Two of the servos in our robot hand rock on trunnions in nylon seats. One trunnion slides sideways into a plain 3 mm hole. The opposite seat must be open enough to let the other trunnion swing in, so it is bored to 5.0 mm, and something has to fill it afterwards. That is this part.

Measured from the servo's middle, the trunnion's shoulder is at 5.7 mm and its end at 8.2; it is 2.97 mm across and tapped M1.6 in the end. The 5 mm seat runs from 8.3 to 12.7 mm; the trunnion's way in leaves its first 2.6 mm open on one side. In one of the two places a floor closes it off at 12.9.

Each trunnion takes 50 N when the servo stalls, and rocks through a small angle. The bush goes in from outside and must come out again for service. 200 a year.

The bush has to grip a short trunnion and turn in a larger hole, so it is a stepped plug, turned from phosphor bronze.

Outside it is 4.97 mm, a running fit in the reamed seat, and 7 mm long. A socket 2.4 mm deep takes the trunnion and bottoms on its end 0.1 mm before the bush would touch the shoulder. The bush then reaches from 5.8 to 12.8 mm, just inside the floor.

It runs the seat's full length. Even if only the 1.8 mm beyond the trunnion's way in carried the load, the nylon would see 50/(5 x 1.8) = 5.6 MPa.

An M1.6 screw holds it to the trunnion, so the two rock as one and the wear is between bronze and nylon. The screw passes a 2 mm web, and its head sinks into a 3.2 mm counterbore, clear of the floor. Removing that screw frees the bush. Chamfers at the inner end lead it into the seat and over the trunnion.

The model, in CadQuery:

```python
"""Trunnion bush. z runs outward from its inner end, which lies 5.8 mm from the servo's middle."""

import cadquery as cq

TRUNNION_D = 3
BUSH_D = 5
BUSH_LENGTH = 7
BUSH_SOCKET = 2.4
BUSH_WEB = 2
BUSH_HOLE = 1.8
CLOSE_PLAY = 0.03
LEAD_IN = 0.3
SMALL_SEAT_D = 3.2


bush = (
    cq.Workplane("XY")
    .circle((BUSH_D - CLOSE_PLAY) / 2)
    .extrude(BUSH_LENGTH)
    .faces("<Z")
    .workplane()
    .hole(TRUNNION_D, BUSH_SOCKET)
    .faces("<Z")
    .edges()
    .chamfer(LEAD_IN)
    .faces(">Z")
    .workplane()
    .cboreHole(BUSH_HOLE, SMALL_SEAT_D, BUSH_LENGTH - BUSH_SOCKET - BUSH_WEB)
)

result = bush
```
